- Job: main deck of a racing quadcopter, carrying four arms, boards, battery socket and camera mount.
- Datum: deck centre, x aft.
- Below, on the diagonals: four arms with inner ends 13 mm from the centre. M3 screws at x, y ±22.5 run up through a plate below them into 5 mm standoffs. 3 mm m6 pins at ±11.6 must enter by hand.
- Boards: M3 screws at ±15.25. The speed controller above needs cooling air from below.
- Camera mount: two upright tabs, 3 long, 1.5 thick and 1.45 deep, at x -21.7, y ±10.25. Its feet rest on the deck from there forward to at least x -27.
- Battery socket: 8.1 wide, x 19.5 to 35, held by a 3.6 x 1.2 tie at x 22.3.
- A 10 mm capacitor hangs past the deck at (29.5, 9.6).
- Load: 9 N up at each arm's end, 110 mm out.
- 1,500 a year.

The deck is a flat piece full of holes, so I drill, ream and rout it from 1.5 mm phenolic sheet, which also keeps the 1.45 mm tabs from standing out below.

Each screw sits in an ear 10 mm wide. An arm lifted by 9 N levers on the ear's edge with 9 x 97.2 / 23.7 = 37 N. Across the screw hole, 5 mm further in, that makes up to 37 x 5 / (6.9 x 1.5² / 6) = 71 MPa.

Screw holes are 3.1 mm. The pin holes are reamed to 3.05 mm, so the pins locate the arms yet enter by hand. The tab slots are 4.1 x 1.6 mm: their round ends just clear the tabs' square corners.

The front runs straight across at x -27.5 to give the camera mount its footing. A 14 mm square window lets air reach the speed controller. At the rear a tongue 21 mm wide carries the socket, with two tie slots. A round bite out of its corner leaves 0.5 mm round the capacitor.

The part in build123d (millimetres):

```python
"""Centre plate."""

import math
from build123d import *

MOTOR_SQUARE = 156
POST_SQUARE = 45
STACK_SQUARE = 30.5  # the standard 30.5 x 30.5 M3 board pattern
REACH, POST_R, STACK_R = (side / math.sqrt(2) for side in (MOTOR_SQUARE, POST_SQUARE, STACK_SQUARE))
PLATE_T = 1.5
PLATE_WAIST = 42
EAR_D = 10
EAR_BLEND = 8
POST_HOLE = 3.1  # a close fit on the arm screw
DOWEL_R = 16.4
DOWEL_FREE = 3.05
VENT_SIDE = 14  # window under the speed controller
TONGUE_END, TONGUE_W = 33, 21  # carries the battery socket
CAMERA_W = 19
CHEEK_Y = CAMERA_W / 2 + PLATE_T / 2
TAB_X = -21.7
TAB_SLOT_L = 4.1
TAB_PLAY = 0.1
XT60_W = 8.1
XT60_TIE_X = 22.3
CAN_D = 10
CAN_AT = (29.5, 9.6)
CAN_ROOM = 0.5
WIDE_TIE = (3.6, 1.2, 6.2, 6.4, 4.6)
ROTORS = [("front left", 225, 1, 6), ("rear left", 315, -1, -10), ("rear right", 45, 1, -5), ("front right", 135, -1, 5)]


def polar(radius, angle):
    return radius * math.cos(math.radians(angle)), radius * math.sin(math.radians(angle))


def kinks(sketch):
    """The corners of a sketch at which two edges meet at an angle."""
    ends = [(edge @ t, edge % t) for edge in sketch.edges() for t in (0, 1)]
    ways = lambda v: [way for at, way in ends if (at - Vector(v)).length < 1e-4]
    return [v for v in sketch.vertices() if len(ways(v)) == 2 and ways(v)[0].cross(ways(v)[1]).length > 0.01]


def square(side):
    return [polar(side / math.sqrt(2), bearing) for _, bearing, _, _ in ROTORS]


DOWELS = [polar(DOWEL_R, bearing) for _, bearing, _, _ in ROTORS]
TAB_SLOTS = [(TAB_X, -CHEEK_Y), (TAB_X, CHEEK_Y)]
TAB_SLOT = (TAB_SLOT_L, PLATE_T + TAB_PLAY)


def plate_outline(ear, straight_front=False, tongue=False):
    """A square with an ear over each arm."""
    with BuildSketch() as sketch:
        Rectangle(PLATE_WAIST, PLATE_WAIST)
        for turn in (45, 135):
            SlotCenterToCenter(2 * POST_R, ear, rotation=turn)
        if straight_front:
            with Locations((-POST_SQUARE / 2, 0)):
                SlotCenterToCenter(POST_SQUARE, ear, rotation=90)
        if tongue:
            with Locations((TONGUE_END / 2, 0)):
                RectangleRounded(TONGUE_END, TONGUE_W, 3)
        for corner in kinks(sketch.sketch):
            near = sketch.vertices().sort_by_distance(corner)[0]
            fillet(near, 2 if tongue and corner.X > PLATE_WAIST / 2 - 0.1 else EAR_BLEND)
    return sketch.sketch


def tie_slot(tie):
    return SlotOverall(tie[0] + 1, tie[1] + 1)


blank = plate_outline(EAR_D, straight_front=True, tongue=True)
with BuildPart() as plate:
    with BuildSketch() as plan:
        add(blank)
        with Locations(CAN_AT):
            Circle(CAN_D / 2 + CAN_ROOM, mode=Mode.SUBTRACT)
        fillet(kinks(plan.sketch), 0.5)
    extrude(amount=PLATE_T)
    with Locations(*square(POST_SQUARE), *square(STACK_SQUARE)):
        Hole(POST_HOLE / 2)
    with Locations(*DOWELS):
        Hole(DOWEL_FREE / 2)
    with BuildSketch():
        RectangleRounded(VENT_SIDE, VENT_SIDE, 3)
        with Locations(*TAB_SLOTS):
            SlotOverall(*TAB_SLOT)
        with Locations((XT60_TIE_X, 0)), GridLocations(0, XT60_W + WIDE_TIE[1], 1, 2):
            tie_slot(WIDE_TIE)
    extrude(amount=PLATE_T, mode=Mode.SUBTRACT)

result = plate.part
```
